Under a lid in the deck of a mobile robot sit three panel connectors for whatever is mounted on top, and this part holds them. Taking the vertical steel side wall as datum, the connectors stand in a row 45 mm from it, 42 mm apart, one with an M20 and two with M16 threads; their seat lies 50 mm below the underside of the steel top plate, whose opening above them is 136 mm long and runs from 15 to 85 mm from the wall. Plugs are pushed in by hand with up to 100 N, nuts are tightened from below, the place is dry once the lid is shut, and 1,000 are needed a year.

A U of 3 mm mild steel hangs the connectors from the top plate. It is laser cut and folded twice, then welded by its upper edges to the plate and by one end to the side wall. A separate bracket with screws could work loose under repeated plugging.

The U is 160 mm wide outside, which leaves 154 mm between its sides, so they stand clear of the 136 mm opening. It is 85 mm deep and reaches from the wall to the opening's far edge. Its height of 53 mm puts the floor's upper face 50 mm under the plate.

A push of 100 N in the middle bends the floor by 100 x 154/4 = 3,850 N·mm. Beside the 16.4 mm hole that gives 37 MPa, far below yield. The holes are 0.4 mm over the threads. The inner end stays open because nothing there needs closing.

The model, in CadQuery:

```python
"""Socket tray."""

import cadquery as cq

HEIGHT = 322
PAD_T = 2
DECK_Z, DECK_T = HEIGHT - PAD_T, 12
DECK_UNDER = DECK_Z - DECK_T
LID_Y = 183
WELL_W = 106
TOP_T = 8
TRAY_T = 3
TUB_Y = 215
TOP_UNDER = DECK_UNDER - TOP_T
SOCKET_Z, SOCKET_Y, SOCKET_TRAY_L = 250, 170, 160
SOCKETS = [(-42, 20), (0, 16), (42, 16)]  # x and thread


def channel(half_width, y0, y1, height, t):
    """A U of sheet along y; its floor lies from z = 0 to t."""
    outside = (
        cq.Workplane("XY", origin=(0, y0, 0))
        .box(2 * half_width, y1 - y0, height, centered=(True, False, False))
        .edges("|Y and <Z")
        .fillet(2 * t)
    )
    inside = (
        cq.Workplane("XY", origin=(0, y0, t))
        .box(2 * (half_width - t), y1 - y0, height - t, centered=(True, False, False))
        .edges("|Y and <Z")
        .fillet(t)
    )
    return outside.cut(inside)


def make_socket_tray():
    """Holds the top module's sockets under a lid. The side wall stands at y = 32, and z = 0 is the underside of the floor."""
    tray = channel(SOCKET_TRAY_L / 2, -WELL_W / 2, TUB_Y - LID_Y, TOP_UNDER - SOCKET_Z + TRAY_T, TRAY_T)
    for x, thread in SOCKETS:
        hole = cq.Workplane("XY").center(x, SOCKET_Y - LID_Y).circle((thread + 0.4) / 2).extrude(TRAY_T)
        tray = tray.cut(hole)
    return tray


result = make_socket_tray()
```
